Needed: the cover over the right rear bumper of a warehouse robot, between side skirt and rear cover. Rented robots get scraped here, so it must be cheap to replace alone.

Datum: the floor midway between the drive wheels; "out" is to the right, "back" to the rear.

- Skirt: face 292 mm out, upright to 171 mm high, then leaning in at 45° to the chassis plate. Its rear edge runs from 239.5 mm back at bumper level to 258.5 mm back at 165 mm high, then straight up.
- Rear cover: begins 392.5 mm back.
- Bumper: top at 131 mm high.
- Chassis plate: underside at 181 mm. M4 screws come down through it 261 mm out, at 275 and 383 mm back. No screw may show on the face.
- A scanner's end cap, 56 mm across, hangs to 178 mm high, 236 mm out and 335 mm back.
- Visible gaps: about 1 mm.
- 150 a year.

At 150 a year, a forming tool costs far less than an injection mould, so the panel is vacuum formed from ABS, routed and painted. The wall is 3 mm.

The section repeats the skirt's: an upright face, a 45° bevel and a flange that runs in under the chassis plate. Both folds are rounded to 6 mm. The front edge follows the skirt's slanted seam with a 1 mm gap, and the lower edge stays 1 mm above the bumper.

All fixing is in the flange, out of sight. Two 9 mm holes let the spigots of bonded, threaded bosses through to bear on the plate. The flange itself hangs 0.5 mm lower, so an uneven formed skin does not set the height.

The flange is cut away round the scanner's end cap, with 7 mm to spare outward. A shallow scoop, 104 x 14 mm and 3 mm deep, is sunk in the face.

CAD program (FreeCAD, mm):

```python
"""Quarter panel right."""

import math
import FreeCAD as App
import Part
from FreeCAD import Vector

X, Y, Z = Vector(1, 0, 0), Vector(0, 1, 0), Vector(0, 0, 1)
REAR = 1
SEAM = 0.5  # half the gap between two covers
STEEL = 3
PLATE_Z = 181
SLOT_Z = PLATE_Z + STEEL
BASE_X = 292
BASE_WALL = 3
BASE_EDGE = 6
BEVEL_Z = 171
BEVEL = PLATE_Z - BEVEL_Z
BASE_SEAM_Y = 392
COVER_TOP = PLATE_Z - SEAM
COVER_HOLE = 9
RISE = {REAR: 23}  # the rear bumper sits higher
BUMPER_TOP = 108
BUMPER_LEG_Y = 240
SCOOP = 3
RECESS_DRAFT = 35
QUARTER_Z, QUARTER_KNEE, QUARTER_SCOOP = BUMPER_TOP + RISE[REAR] + 1, (259, 165), ((276, 380), (138, 152))
QUARTER_SCREW_Y = (275, 383)
SKIRT_FLANGE_X = 251
SKIRT_SCREW_X = 261
SCANNER_X = 236
SCANNER_Y = 335
SCAN_BAY = 80


def outline(*corners):
    """A closed wire of corners (x, y, z) or (x, y, z, radius)."""
    points = [Vector(*c[:3]) for c in corners]
    bends = []
    for i, corner in enumerate(corners):
        p = points[i]
        if len(corner) == 3:
            bends.append((p, None, p))
            continue
        radius = corner[3]
        back = (points[i - 1] - p).normalize()
        ahead = (points[(i + 1) % len(points)] - p).normalize()
        half = back.getAngle(ahead) / 2
        reach = radius / math.tan(half)
        middle = p + (back + ahead).normalize() * (radius / math.sin(half) - radius)
        bends.append((p + back * reach, middle, p + ahead * reach))
    edges = []
    for i, (start, middle, end) in enumerate(bends):
        edges.append(Part.LineSegment(bends[i - 1][2], start).toShape())
        if middle is not None:
            edges.append(Part.Arc(start, middle, end).toShape())
    return Part.Wire(edges)


def scoop_outline(x, grow):
    """The scoop's rim at x, grown on all sides."""
    (y0, y1), (z0, z1) = QUARTER_SCOOP
    y0, y1, z0, z1, radius = y0 - grow, y1 + grow, z0 - grow, z1 + grow, 5 + grow
    return outline((x, y0, z0, radius), (x, y1, z0, radius), (x, y1, z1, radius), (x, y0, z1, radius))


def scoop_edges(body, x):
    """The edges of the scoop that lie level at x."""
    (y0, y1), (z0, z1) = QUARTER_SCOOP
    return [
        e for e in body.Edges
        if all(abs(p.x - x) < 1e-3 for p in [e.CenterOfMass] + [v.Point for v in e.Vertexes])
        and y0 - 5 < e.CenterOfMass.y < y1 + 5
        and z0 - 5 < e.CenterOfMass.z < z1 + 5
    ]


def sink(body, depth, wall):
    """Forms a recess in a flat face of a body that lies a wall under the skin. Its sides slope, and are rounded at floor and rim."""
    slope = math.radians(RECESS_DRAFT)
    grow = wall * (1 - math.sin(slope)) / math.cos(slope)
    rim_x, floor_x = BASE_X - wall, BASE_X - wall - depth
    mouth = scoop_outline(rim_x, grow)
    floor = scoop_outline(floor_x, grow - depth * math.tan(slope))
    sunk = body.cut(Part.makeLoft([mouth, floor], True, True))
    for x, radius in ((floor_x, 1 + wall), (rim_x, 1.5 + BASE_WALL - wall)):
        sunk = sunk.makeFillet(radius, scoop_edges(sunk, x))
    return sunk


def quarter_seam(side):
    """(y, z) along the seam between skirt (side -1) and quarter panel (side 1), from the bumper up."""
    (y, z), gap = QUARTER_KNEE, side * SEAM
    return [(BUMPER_LEG_Y + gap, QUARTER_Z), (y + gap, z), (y + gap, SLOT_Z)]


def quarter_body(wall):
    """The skirt's section over the left rear bumper, less a wall, with a scoop in its upright face."""
    x, top, ease, radius = BASE_X - wall, COVER_TOP - wall, wall * math.tan(math.radians(22.5)), BASE_EDGE - wall
    y0, y1 = BUMPER_LEG_Y - 30, BASE_SEAM_Y + 30
    section = outline(
        (230, y0, 110),
        (x, y0, 110),
        (x, y0, BEVEL_Z - ease, radius),
        (BASE_X - BEVEL + SEAM - ease, y0, top, radius),
        (230, y0, top),
    )
    return sink(Part.Face(section).extrude(Y * (y1 - y0)), SCOOP, wall)


QUARTER_BAY = ((SCANNER_X - SCAN_BAY / 2, SCANNER_X + 35), (SCANNER_Y - 35, SCANNER_Y + 35))  # round the scanner's end cap


def make_quarter_panel_left():
    outer, inner, y = quarter_body(0), quarter_body(BASE_WALL), BASE_SEAM_Y - SEAM
    panel = outer.cut(inner)

    side = quarter_seam(1) + [(y, SLOT_Z), (y, QUARTER_Z)]
    keep = Part.Face(outline(*[(SKIRT_FLANGE_X, v, w) for v, w in side])).extrude(X * (300 - SKIRT_FLANGE_X))
    panel = panel.common(keep)

    (x0, x1), (y0, y1) = QUARTER_BAY
    z = COVER_TOP - BASE_WALL
    bay = Part.Face(outline((x0, y0, z, 10), (x1, y0, z, 10), (x1, y1, z, 10), (x0, y1, z, 10))).extrude(Z * BASE_WALL)
    holes = [Part.makeCylinder(COVER_HOLE / 2, BASE_WALL, Vector(SKIRT_SCREW_X, v, z)) for v in QUARTER_SCREW_Y]
    return panel.cut([bay] + holes).removeSplitter()


piece = make_quarter_panel_left()

result = piece.mirror(Vector(0, 0, 0), X)
Part.show(result)
```
